The floor of a benchtop steam steriliser carries the whole machine, 54 kg empty, on four feet; 3,000 are needed a year, and water may drip on it. With x rightward from the chamber axis and y back from the cabinet's front face, it takes M8 foot inserts (11 mm holes) at x −138/265, y 40/550; M6 vessel bolts at x ±70, y 16/403; M5 generator bolts at x −35/75, y 483; M4 pump screws at x 200/276, y 355/455; and an M10 overflow fitting at x −75, y 570. Tapping screws of 4.2 mm join it to a partition above (x 172, y 90/310), the front sheet's lip beneath (x −120/0/150, y 11), side panels (x −173 and 300; y 55/295/535, 10 mm up) and the back panel (y 589; x −100/20/140, 12 mm up).

The vessel's front bolts stand between feet 403 mm apart, so the floor must resist bending across its width. It is 1.5 mm galvanised DX51D, laser-cut and folded; the zinc protects it from drips.

All four edges turn up 22 mm. The flat floor alone has a second moment of 587 × 1.5³ / 12 = 165 mm⁴, while one upright edge has 1.5 × 22³ / 12 = 1,330 mm⁴. The same edges give the side and back panels a face to screw to, with the holes 10 and 12 mm up, clear of the bends. The upstands stop 3 mm short of each corner, so that no two bends run into each other.

Holes are 3.2 mm where a tapping screw bites into the base, and 4.8 mm where it passes through into the partition. The pump's M4 screws also get 4.8 mm, the generator's bolts 5.5 mm and the vessel's 6.6 mm.

The model, in build123d:

```python
"""Base."""

from build123d import *

LEFT = -174
RIGHT = 301
DEPTH = 590
BOTTOM = 38
SKIN = 1
BASE_T = 1.5
INSIDE = (LEFT + SKIN, RIGHT - SKIN)
FLOOR = BOTTOM + BASE_T
FLANGE = 22
PARTITION_X = 158
PILOT, CLEAR = 3.2, 4.8  # holes for the 4.2 tapping screws
FEET = [(x, y) for x in (LEFT + 36, RIGHT - 36) for y in (40, DEPTH - 40)]
FOOT_NUT_D = 11
SHELL_Y = (6, 400)
HEADER_T = 20
HEADER_LEG_X = 70
HEADER_Y = SHELL_Y[0] + HEADER_T / 2
CRADLE_Y = 385
SPIGOT_D = 10
BLOCK_H = 90
BLOCK_LEG = 17
BLOCK_LEG_X = 55
BLOCK = Vector(20, 483, FLOOR + BLOCK_LEG + BLOCK_H / 2)
VACUUM_PUMP_HOLES = [(x, y) for x in (-38, 38) for y in (-50, 50)]
DOWN = (0, 0, -1)
AFT = (0, 1, 0)
EAST = (1, 0, 0)
WEST = (-1, 0, 0)
CUT = Mode.SUBTRACT


def seat(point, way, x_dir=None):
    """The place of a piece whose z points along way."""
    return Plane(point, x_dir=x_dir, z_dir=way).location


BASE_AT = Pos(0, 0, BOTTOM)
SIDES = ((RIGHT, EAST), (LEFT, WEST))
VACUUM_PUMP_AT = Pos(238, 405, FLOOR)
OVERFLOW_AT = seat((-75, 570, BOTTOM), DOWN)
SIDE_SCREWS = [seat((x, y, z), out) for x, out in SIDES for y, z in ((32, 355), (55, 48), (DEPTH / 2, 48), (DEPTH - 55, 48))]
FRONT_SCREWS = [seat((x, 11, BOTTOM - SKIN), DOWN) for x in (-120, 0, 150)]
BACK_SCREWS = [seat((x, DEPTH, 50), AFT) for x in (-100, 20, 140)]
PARTITION_FEET = [seat((PARTITION_X + 14, y, BOTTOM), DOWN) for y in (90, 310)]
VACUUM_PUMP_SCREWS = [VACUUM_PUMP_AT * seat((x, y, -BASE_T), DOWN) for x, y in VACUUM_PUMP_HOLES]
HEADER_BOLTS = [seat((x, HEADER_Y, BOTTOM), DOWN) for x in (-HEADER_LEG_X, HEADER_LEG_X)]
CRADLE_BOLTS = [seat((x, CRADLE_Y + 18, BOTTOM), DOWN) for x in (-HEADER_LEG_X, HEADER_LEG_X)]
BLOCK_BOLTS = [seat((BLOCK.X + x, BLOCK.Y, BOTTOM), DOWN) for x in (-BLOCK_LEG_X, BLOCK_LEG_X)]


def rod(d, start, end, mode=Mode.ADD):
    """A round along z."""
    with Locations((0, 0, (start + end) / 2)):
        Cylinder(d / 2, abs(end - start), mode=mode)


def drill(place, seats, d, depth=5):
    """Holes in the piece that stands at place, under each of the seats."""
    with Locations(*[place.inverse() * s for s in seats]):
        rod(d, -depth, depth, CUT)


def pan(xs, ys, t, flanges):
    """Folded sheet, outside xs by ys, inside radius t. A flange: edge, height (minus: downward), from, to."""
    edges = {"x0": xs[0], "x1": xs[1], "y0": ys[0], "y1": ys[1]}
    inward = {edge: 1 if edge[1] == "0" else -1 for edge in edges}
    x0, x1, y0, y1 = [v + inward[edge] * 2 * t * any(f[0] == edge for f in flanges) for edge, v in edges.items()]
    with BuildPart() as sheet:
        with Locations((x0, y0)):
            Box(x1 - x0, y1 - y0, t, align=Align.MIN)
        for edge, height, start, end in flanges:
            out, rise = -inward[edge], 1 if height > 0 else -1
            with BuildSketch(Plane.XZ.offset(-end) if edge[0] == "x" else Plane.YZ.offset(start)):
                with Locations((edges[edge] - out * 2 * t, t / 2 + rise * 1.5 * t)):
                    Circle(2 * t)
                    Circle(t, mode=CUT)
                    with Locations((out * t, -rise * t)):
                        Rectangle(2 * t, 2 * t, mode=Mode.INTERSECT)
                    with Locations((out * 1.5 * t, height / 2 - rise * t)):
                        Rectangle(t, abs(height) - 2 * t)
            extrude(amount=end - start)
    return sheet.part


ys, r = (2, DEPTH - SKIN), 2 * BASE_T
with BuildPart() as base:
    add(pan(INSIDE, ys, BASE_T, [(e, FLANGE, ys[0] + r, ys[1] - r) for e in ("x0", "x1")]
            + [(e, FLANGE, INSIDE[0] + r, INSIDE[1] - r) for e in ("y0", "y1")]))
    with Locations(*FEET):
        Hole(FOOT_NUT_D / 2)
    drill(BASE_AT, SIDE_SCREWS + FRONT_SCREWS + BACK_SCREWS, PILOT)
    drill(BASE_AT, PARTITION_FEET + VACUUM_PUMP_SCREWS, CLEAR)
    drill(BASE_AT, BLOCK_BOLTS, 5.5)
    drill(BASE_AT, [OVERFLOW_AT], SPIGOT_D + 0.4)
    drill(BASE_AT, HEADER_BOLTS + CRADLE_BOLTS, 6.6)

result = base.part
```
